Five robots a year need a rear torso wall through which the battery is changed. The robot is a 2.9 kg walking humanoid that may fall on its back. Positions are (x, z) in mm, from its middle and the underside of its floor.

- M3 threads in the frame's folded flanges: (±26, 9.5) and (±28, 102). The upper two flanges stand 27 apart, and the gap between them stays open.
- The battery's sleeve ends just inside the wall: x = ±20, from z = 3 to 45. The pack slides out rearward.
- A power plug, 15.6 × 8.2, sits at (0, 57) and is pulled by hand.
- Two snap-in rocker switches: cut-outs 19.2 × 13 at (−12, 81) and 13.5 × 8.5 at (15, 81). Their rims are 21 × 15 and 15 × 10.5.
- Two upright fall guards, 7 wide, at x = ±37.5, each held by 2.9 mm screws at z = 20 and 88.
- Up to 30 N in the wall's plane when the robot pushes itself up.

Nearly half of this wall is openings, so the work lies in keeping enough metal between them. It is a flat laser blank of 1.5 mm 5052-H32, which suits five a year.

A notch 40 mm wide, open at the bottom, lets the pack through. It runs into a 48 × 28 mm window round the plug, which leaves (48 − 15.6) / 2 = 16 mm for a finger on each side. The switches sit above that, with 4.5 mm of sheet between the window and the larger cut-out. The top has another notch, 27 mm wide.

The body is 70 mm wide. It widens to 82 mm at the bottom and from z = 82 up, so that the guards' screws have ears to sit in. Their holes are 3.2 mm. The M3 holes are 3.6 mm, because the frame's threads lie beyond bends.

The model, in CadQuery:

```python
"""Back plate. Drawn flat, as seen from the front; the battery slides through its notch"""

import cadquery as cq

LEFT, RIGHT = 1, -1
THIN = 1.5
M3_WIDE = 3.6
LARGE_CLEAR = 3.2
CHEST_W, WING_W, CHEST_LOW, WING_LOW, CHEST_TOP = 70, 82, 4, 93, 120
LOW_SCREW_Z, HIGH_SCREW_Z = 9.5, 102
BACK_LOW_SCREWS = [(x, LOW_SCREW_Z) for x in (-26, 26)]
BACK_HIGH_SCREWS = [(x, HIGH_SCREW_Z) for x in (-28, 28)]
DECK_GAP = 27
INLET_Z = 57
INLET_WINDOW = (48, 28, 4)  # in the back plate: room for a finger on each side of the plug
GUARD_X = 37.5
GUARD_SCREW_Z, GUARD_EAR = (20, 88), 6
RACK_IN = 20
# each switch: cut, at
SERVO_SWITCH = ((19.2, 13), (-12, 81))
LOGIC_SWITCH = ((13.5, 8.5), (15, 81))


def panel(width, y0, y1):
    """A plate centred on x = 0, from y0 to y1."""
    return cq.Workplane("XY").center(0, (y0 + y1) / 2).rect(width, y1 - y0).extrude(THIN)


GUARD_SCREWS = [(s * GUARD_X, z) for s in (LEFT, RIGHT) for z in GUARD_SCREW_Z]

low, high = GUARD_SCREW_Z

# ears for the guards; the high ones run on into the wings
low_ears = panel(WING_W, CHEST_LOW, low + GUARD_EAR).edges("|Z").fillet(1)
wings = panel(WING_W, high - GUARD_EAR, CHEST_TOP).edges("|Z").fillet(1)

window_w, window_h, window_r = INLET_WINDOW
window = (
    panel(window_w, INLET_Z - 1 - window_h / 2, INLET_Z - 1 + window_h / 2)
    .edges("|Z")
    .fillet(window_r)
)
notch = panel(DECK_GAP, WING_LOW, CHEST_TOP).edges("|Z and <Y").fillet(4)

plate = (
    panel(CHEST_W, CHEST_LOW, WING_LOW)
    .union(low_ears)
    .union(wings)
    .cut(panel(2 * RACK_IN, 0, INLET_Z))
    .cut(window)
    .cut(notch)
)

for cut, at in (SERVO_SWITCH, LOGIC_SWITCH):
    plate = (
        plate.faces(">Z")
        .workplane(origin=(0, 0, 0))
        .pushPoints([at])
        .rect(*cut)
        .cutThruAll()
    )

result = (
    plate.faces(">Z")
    .workplane(origin=(0, 0, 0))
    .pushPoints(BACK_LOW_SCREWS + BACK_HIGH_SCREWS)
    .hole(M3_WIDE)
    .pushPoints(GUARD_SCREWS)
    .hole(LARGE_CLEAR)
)
```
